Cooling air enters a card cabinet through a window in its bulkhead and has to be turned upward into the card cage. Take the left upright's inner edge, the cage's front (that of its crossbars, 10 mm behind its ears) and the base's top face as datum. The right upright's inner edge is at 214 mm, and the duct is welded to both uprights. The window spans 57 to 207 mm across and 38 to 208 mm up, 175 mm back; on the far left a wall stands 171 mm back. The cage weighs 5 kg loaded, has its underside 354.2 mm up and side plates at 5 and 209 mm, and must slide in from the front on the duct. Its backplane, 9 to 205 mm across and 163 to 165 mm back, reaches 0.2 mm lower. The first card's near face is 25 mm across. A door stay, 57 to 60 mm up, enters from the front and sweeps 75 to 128 mm across. Annual quantity: 150.

Three walls are enough, since the bulkhead and the left wall's step close the back but for 4 mm behind each side wall. I fold a U from 2 mm DC01 steel, laser cut, and weld it to base and uprights. Its outside width of 214 mm is exactly the space between the uprights, so the duct sets their distance during welding and needs no separate gauge.

The front wall stands 4 mm behind the cage's front, so the air comes up under the cards. Both side walls end in lips, folded inward, 16 mm wide and 354 mm up. The cage's side plates are to slide on them, with 0.2 mm left once the cage is screwed in place. The backplane in the brief hangs 0.2 mm lower, so its edge would ride on the lips and leave no gap. Lower lips would give a gap, but the cage would still slide in on the board's edge. So I ask the backplane's designer to cut it 1 mm shorter at its lower edge, which keeps it 0.8 mm clear of the lips while the cage slides. The lips end 9 mm short of the first card, so they don't cover the gaps between cards.

The stay needs a way through the front wall. A slot 90 x 22 mm leaves 21 mm on the left of its sweep and 16 mm on the right. Some air escapes there, into the same room that the cards' air ends in. About three times the slot's area is open besides, behind the side walls, in the 6 mm over the front wall and in the 6 to 10 mm behind the backplane, and leaks into that room too.

CAD program (build123d, mm):

```python
"""Air duct. It turns the air up between the cards. Its width spaces the uprights, and the cage slides in on its lips.

The origin is the cabinet's; the brief's datum lies at X 53, Y 262, Z 17.
"""

from build123d import *

T, R = 2, 2  # thickness and inner bend radius
MID, BEND = T / 2, R + T
FLOOR_GAP = 15
STEP_Y = 435
UPRIGHT_W = 36
UPRIGHT_SPAN = 250
STAY_X = 170
STAY_Z = 74
CAGE_X, CAGE_Y, CAGE_Z = 160, 262, 506
BAR_D = 20
BAR_H = 16
BAR_Z = 126.8
DUCT_LIP, DUCT_TOP = 16, CAGE_Z - BAR_Z - BAR_H / 2 - 0.2
FRONT = (0, -1, 0)
ABOVE = (0, 0, 1)


def seat(x, y, z, facing):
    """A place on an upright face: its z points out of the face, its y up."""
    return Plane((x, y, z), x_dir=Vector(ABOVE).cross(Vector(facing)), z_dir=facing).location


def section(*points):
    """The section of a bent sheet, from the corners of its middle line."""
    with BuildSketch(mode=Mode.PRIVATE) as sketch:
        with BuildLine():
            FilletPolyline(*points, radius=R + MID)
        trace(line_width=T)
    return sketch.sketch


def flange(start, end, *points):
    """A flange along an edge; its points lie to the left of the edge and upward."""
    along = Vector(end) - Vector(start)
    with BuildPart(mode=Mode.PRIVATE) as part:
        with BuildSketch(Plane(seat(*start, along.normalized()))):
            add(section(*points))
        extrude(amount=along.length)
    return part.part


left, right = [CAGE_X + s * (UPRIGHT_SPAN - UPRIGHT_W - T) / 2 for s in (-1, 1)]
front, rear = CAGE_Y + BEND + MID, STEP_Y - T - BEND
with BuildPart() as part:
    with BuildSketch(Plane.XY.offset(FLOOR_GAP + T)):
        add(section((left, rear), (left, front), (right, front), (right, STEP_Y - T)))
    extrude(amount=DUCT_TOP - BEND - FLOOR_GAP - 2 * T)
    for a, b in (((left, rear), (left, CAGE_Y + BAR_D)), ((right, CAGE_Y + BAR_D), (right, rear))):
        add(flange((*a, DUCT_TOP), (*b, DUCT_TOP), (0, -BEND - 2 * T), (0, -MID), (DUCT_LIP - MID, -MID)))
    with BuildSketch(seat(STAY_X - 18, front, STAY_Z, FRONT)):  # way for the door stay's tail
        SlotOverall(90, 22)
    extrude(amount=MID, both=True, mode=Mode.SUBTRACT)

result = part.part
```
